- A trim ring round the front of a bench mill's steel housing. It hides the joint between front panel and shell and the shell's cut edge.
- Datum: middle of the panel's front face; x to the right, z up; mm.
- The panel is 276 wide and flat over 161 of height, with 15 mm corners. Round it, flush with its face, ends the shell: 280 × 170 outside, 18 mm corners, 1.5 thick.
- At each side the shell has a gap from z -25.5 to -16.5. There an ear of the panel, 8 wide, bends back; its bend starts at x ±137, between two relief slots that reach in to x ±135.5.
- A clear hood hangs with its rim 6 mm ahead of the panel and mustn't touch the ring.
- The hood's two rubber buffers, 16 wide, come to rest on the ring at x ±115 along its lower edge, 4 mm ahead of the panel. They press with about 2.5 N in all.
- The hinge's cam, 5 thick and 11 in radius, turns through the ring's plane at x 110 to 115. Its axis is at z 88.
- Wiped with detergent and ethanol; 400 a year.

A flat ring can be cut from sheet, so it needs no mould. I take 4 mm white ABS, cut on a router: it is coloured right through and needs no paint. Short wipes with ethanol don't harm it, as the ring is hardly stressed. A laser won't do, because it melts and discolours the edges, which show, and drives hydrogen cyanide out of ABS. A 2 mm cutter leaves 1 mm radii at the roots of the nibs, where nothing has to fit. It is glued to the panel, so no screw heads show.

The outside is 279 × 169 mm, 0.5 mm inside the shell's outline all round, so a small error in gluing doesn't make it stick out. The bars are 5.5 mm wide. At the sides 4 mm of that lies on the panel for glue, and the rest covers the 0.5 mm joint and most of the shell's edge.

The thickness puts the buffers' landing where they need it and leaves 2 mm to the hood's rim.

At the cam the top bar is cut right through, 8 mm wide, which leaves 1.5 mm at each side of it. A shallow notch wouldn't do, because the cam reaches below the whole bar.

Each side bar also has a small nib on its inner edge, 9 mm high and 1.5 mm deep, centred at z -21. There the panel's flat ends 1 mm sooner, at the bend of its ear, which leaves the bar 3 mm for glue. The nib makes that 4.5 mm.

The model, in FreeCAD:

```python
"""Front frame, lying on its back: the origin is the middle of the panel's face, x is to the right, y is up and z points forward.

RAIL_Z and MIDDLE count from the floor. The rear frame is the same ring without the cam's gap.
"""

import FreeCAD as App
import Part
from FreeCAD import Vector

SIDES = (-1, 1)  # left, right
WIDTH = 280
HEIGHT = 170
CORNER = 18
FOOT_H = 22
MIDDLE = FOOT_H + HEIGHT / 2
FRAME_T, FRAME_W, FRAME_INSET, FRAME_NIB = 4, 5.5, 0.5, 1.5
RAIL_Z = 86
RAIL_GAP = 9
KNUCKLE_X = (-115, -88, -31, 26, 83, 110)
CAM_T = 5
CAM_PLAY = 1.5
CAM_X = KNUCKLE_X[-1] + CAM_T / 2


def centred_box(wide, high, x=0, y=0):
    return Part.makeBox(wide, high, FRAME_T, Vector(x - wide / 2, y - high / 2, 0))


def rounded_box(wide, high, corner):
    box = centred_box(wide, high)
    upright = [e for e in box.Edges if abs(e.CenterOfMass.z - FRAME_T / 2) < 1e-6]
    return box.makeFillet(corner, upright)


def make_rear_frame():
    wide, high, corner = WIDTH - 2 * FRAME_INSET, HEIGHT - 2 * FRAME_INSET, CORNER - FRAME_INSET
    outer = rounded_box(wide, high, corner)
    inner = rounded_box(wide - 2 * FRAME_W, high - 2 * FRAME_W, corner - FRAME_W)
    nibs = [
        centred_box(2 * FRAME_NIB, RAIL_GAP, s * (wide / 2 - FRAME_W), RAIL_Z - MIDDLE)
        for s in SIDES
    ]
    return outer.cut(inner).multiFuse(nibs).removeSplitter()


cam_gap = centred_box(CAM_T + 2 * CAM_PLAY, 4 * FRAME_W, CAM_X, HEIGHT / 2)

result = make_rear_frame().cut(cam_gap)
Part.show(result)
```
